A 100 W servo motor stands shaft down in a robot's outer arm and drives a toothed belt. It needs a carrier that also lets a fitter set the belt's tension.

Datum: the motor's axis in its middle position, x along the belt. Four cast lugs have M4 threads at x ±18 mm and y ±43 mm, all at one height. Between the walls beyond them there is 97 mm across y. The motor has a 40 mm square flange, a 30 mm pilot 3 mm high and four M4 screws on a 46 mm circle, put in from above. Its pulley is fitted on the bench and hangs below. The belt pulls 84 N at its peak and needs 2 mm of adjustment each way. Two earth leads with M4 ring terminals must end here, close to the motor. 600 a year.

A flat plate does the whole job, so it is laser-cut from S235. At 4 mm it is thicker than the motor's pilot is high, and gives the M4 screws one diameter of steel thread. Aluminium would need to be thicker for the same threads.

The plate measures 54 by 96 mm and fits between the walls. Four slots over the lugs are 4.5 mm wide and let it slide 2 mm each way along the belt. Clamped by four screws, it holds the belt's 84 N by friction, 21 N each before pretension.

A 30.2 mm hole centres the motor. The motor's four threads and two more at y ±40 mm for the earth leads are drilled and tapped in a jig after cutting. Zinc plating protects the plate and still conducts at the earth terminals.

CAD program (OpenSCAD, mm):

```openscad
// Roll motor plate.

$fn = 96;

// AC servo motor with a square flange
MOTOR_SIDE = 40;
MOTOR_PILOT = 30;
MOTOR_CIRCLE = 46;
MOTOR_SCREW = 4;

CLEAR = 4.5;  // ISO 273 medium
EDGE_R = 3;
PLATE_T = 4;
PLATE_HALF = 48;
LUG_Y = 43;
LUG_SPAN = 36;
TENSION = 4;
PLATE_EARTH = [[0, -40], [0, 40]];
EARTH_SCREW = 4;


module rounded_rectangle(size, r) {
    offset(r = r)
        square([size[0] - 2 * r, size[1] - 2 * r], center = true);
}

module slot(length, d) {
    hull()
        for (side = [-1, 1])
            translate([side * length / 2, 0])
                circle(d = d);
}

module plate_taps() {
    for (k = [0 : 3])
        rotate(45 + 90 * k)
            translate([MOTOR_CIRCLE / 2, 0])
                circle(d = MOTOR_SCREW);
}

// Slides on its slots to tension the belt.
module motor_plate() {
    linear_extrude(height = PLATE_T)
        difference() {
            rounded_rectangle([max(MOTOR_SIDE + 2, LUG_SPAN + 18), 2 * PLATE_HALF], EDGE_R);
            circle(r = MOTOR_PILOT / 2 + 0.1);
            for (x = [-1, 1], y = [-1, 1])
                translate([x * LUG_SPAN / 2, y * LUG_Y])
                    slot(TENSION, CLEAR);
            plate_taps();
            for (p = PLATE_EARTH)
                translate(p)
                    circle(d = EARTH_SCREW);
        }
}

motor_plate();
```
